Pivot for the two levers that work a pallet truck's lift linkage; 300 a year.
- Datum: the truck's centre plane, x = 0. Everything is symmetrical about it.
- Four plain bushes, 30 bore and 20 long, centred at x = ±150 and ±229, carry it.
- Between each pair sits one lever, a clevis with plates at x = 161 to 181 and 203 to 218, bored 30. It must turn with the shaft and stay in place sideways.
- Each lever loads it with 45 kN, shared by its two plates. The push is nearly level, and comes when the lever's arm is within 10° of level.
- Both levers have their own track and rod, so no lifting torque passes between them.
- It swings 48° each lift. It goes in endways, after bushes and levers are in place. Grease-free, dry indoor use.

Going in endways through four bushes and two levers means one plain diameter with no shoulders. It is 29.95 mm over its whole 478 mm, with 1 mm chamfers to lead it in, and ends flush with the outer bushes.

Each side is a short beam between bushes 79 mm apart. The inner lever plate gives the largest moment, about 21.7 kN x 21 mm = 456 N m, or 172 MPa. Quenched and tempered 42CrMo4 carries that with a good margin. It is turned from bright bar and ground for the bushes.

Two 6 mm cross holes at x = ±171 take spring pins through the levers, which turn the shaft and hold it sideways. The pins stand square to the levers' arms. At full load the holes are therefore nearly upright while the push is level, close to the neutral axis where they cost least strength.

The part in build123d (millimetres):

```python
"""Rocker shaft. Runs in a bush on each side of each lever. Each lever has its own track and rod, so the shaft passes no lifting torque.
Drawn along z, which is the truck's x, from the end at x = -239; the truck's centre plane is at z = 239."""

from typing import NamedTuple
from build123d import *

SIDES = (1, -1)
RUN = 0.05
SPRING_PIN_D = 6
ROCKER_D = 30
ROCKER_FLOAT = 1
LEVER_X = 161
LEVER_T = 20
WEB_X = 203
WEB_T = 15
BRACKET_X = (LEVER_X - ROCKER_FLOAT - LEVER_T, WEB_X + WEB_T + ROCKER_FLOAT)
Y = Vector(0, 1, 0)


def facing(at, way):
    return Plane(origin=at, z_dir=way).location


class Drilling(NamedTuple):
    """A machined hole: its mouth, direction, diameter and full depth."""
    at: tuple
    along: Vector
    d: float
    depth: float
    blind: bool = False
    pitch: float = 0
    reamed: bool = False
    sink: float = 0


def outline(corners, plane=Plane.XY):
    """A sketch through corners (u, v) or (u, v, fillet radius)."""
    with BuildSketch(plane) as sketch:
        with BuildLine():
            Polyline([c[:2] for c in corners], close=True)
        make_face()
        for c in corners:
            if len(c) > 2 and c[2]:
                fillet(sketch.vertices().sort_by_distance((c[0], c[1], 0))[0], c[2])
    face = sketch.sketch.face()
    return face if face.normal_at().dot(plane.z_dir) > 0 else -face


def turned(corners):
    """The half section (radius, z) of a round piece, for revolve."""
    return outline(corners, Plane.XZ)


def drill(holes):
    """Cuts machined holes into the part being built; a blind thread is drilled three pitches deeper."""
    cutters = []
    for h in holes:
        r, core = h.d / 2, (h.d - h.pitch) / 2
        mouth = [(0, -1), (h.sink / 2, -1), (h.sink / 2, 0), (r, h.sink / 2 - r)] if h.sink else [(0, -0.01), (r, -0.01)]
        floor = h.depth + 3 * h.pitch
        end = [(r, h.depth + 0.01), (0, h.depth + 0.01)] if not h.blind else [(r, h.depth), *([(core, h.depth), (core, floor)] if h.pitch else []), (0, floor)]
        cutters.append(facing(h.at, h.along) * Solid.revolve(turned(mouth + end), 360, Axis.Z))
    add(cutters, mode=Mode.SUBTRACT)


def stepped(*steps, lead=1):
    """Half section of a pin from z = 0 through steps (diameter, length), chamfered at both ends."""
    corners, z = [], 0
    for d, length in steps:
        corners += [(d / 2, z), (d / 2, z + length)]
        z += length
    first, last = corners[0][0], corners[-1][0]
    return [(0, 0), (first - lead, 0), (first, lead), *corners[1:-1], (last, z - lead), (last - lead, z), (0, z)]


SHAFT_HALF = BRACKET_X[1] + LEVER_T
SHAFT_STEPS = [(ROCKER_D - RUN, 2 * SHAFT_HALF)]
SHAFT_HOLES = [Drilling((0, ROCKER_D / 2, SHAFT_HALF + s * (LEVER_X + LEVER_T / 2)), -Y, SPRING_PIN_D, ROCKER_D) for s in SIDES]
steps = SHAFT_STEPS
holes = SHAFT_HOLES

with BuildPart() as part:
    revolve(turned(stepped(*steps)), Axis.Z)
    if holes:
        drill(holes)

result = part.part
```
